For trials, a needle robot works in a culture dish filled with agarose gel. This part holds the dish at the right height on the bench.

- Dish: 64 mm in diameter, 15 mm high, floor 1.5 mm thick. It is set down and lifted off by hand, and must not be scratched.
- The robot's tip comes down to 60 mm above the bench. From there the needle goes 8 mm deeper, and must never reach the dish's floor.
- The gel's surface must be within the tip's reach with the dish about two thirds full.
- Bench: flat, with an M6 screw from below that stands up 10 mm.
- Spilt water and saline, wiped off daily.
- Quantity: 5 a year.

Height is the one size that matters. The needle's lowest point is 60 - 8 = 52 mm above the bench. With 1.5 mm of dish floor, the stand may be 50.5 mm high at most. I make it 50 mm, which leaves 0.5 mm under the needle. The tip then meets the gel when it is at least 8.5 mm deep, in a dish with 13.5 mm of depth.

A plain cylinder 50 mm in diameter carries the dish and leaves 7 mm of it overhanging all round for the fingers. It is turned from acetal rod, which doesn't mark the dish or corrode in saline. The top edge has a 0.5 mm chamfer.

An M6 thread 12 mm deep in the underside takes the bench screw with 2 mm to spare, so nothing shows on top.

The part in CadQuery (millimetres):

```python
"""Dish stand."""

from math import radians, tan
import cadquery as cq

THREAD_D, THREAD_PITCH, THREAD_CORE = 6, 1, 5
DRILL_POINT = 140
STAND_D, STAND_H, STAND_TAP = 50, 50, 12

core_end = STAND_TAP + 2 * THREAD_PITCH
drill_tip = core_end + THREAD_CORE / 2 / tan(radians(DRILL_POINT / 2))

# M6 to the bench
tapped_hole = (
    cq.Workplane("XZ")
    .polyline([
        (0, 0),
        (THREAD_D / 2, 0),
        (THREAD_D / 2, STAND_TAP),
        (THREAD_CORE / 2, STAND_TAP),
        (THREAD_CORE / 2, core_end),
        (0, drill_tip),
    ])
    .close()
    .revolve(360, (0, 0), (0, 1))
)

result = (
    cq.Workplane("XY")
    .circle(STAND_D / 2)
    .extrude(STAND_H)
    .faces(">Z")
    .edges()
    .chamfer(0.5)
    .cut(tapped_hole)
)
```
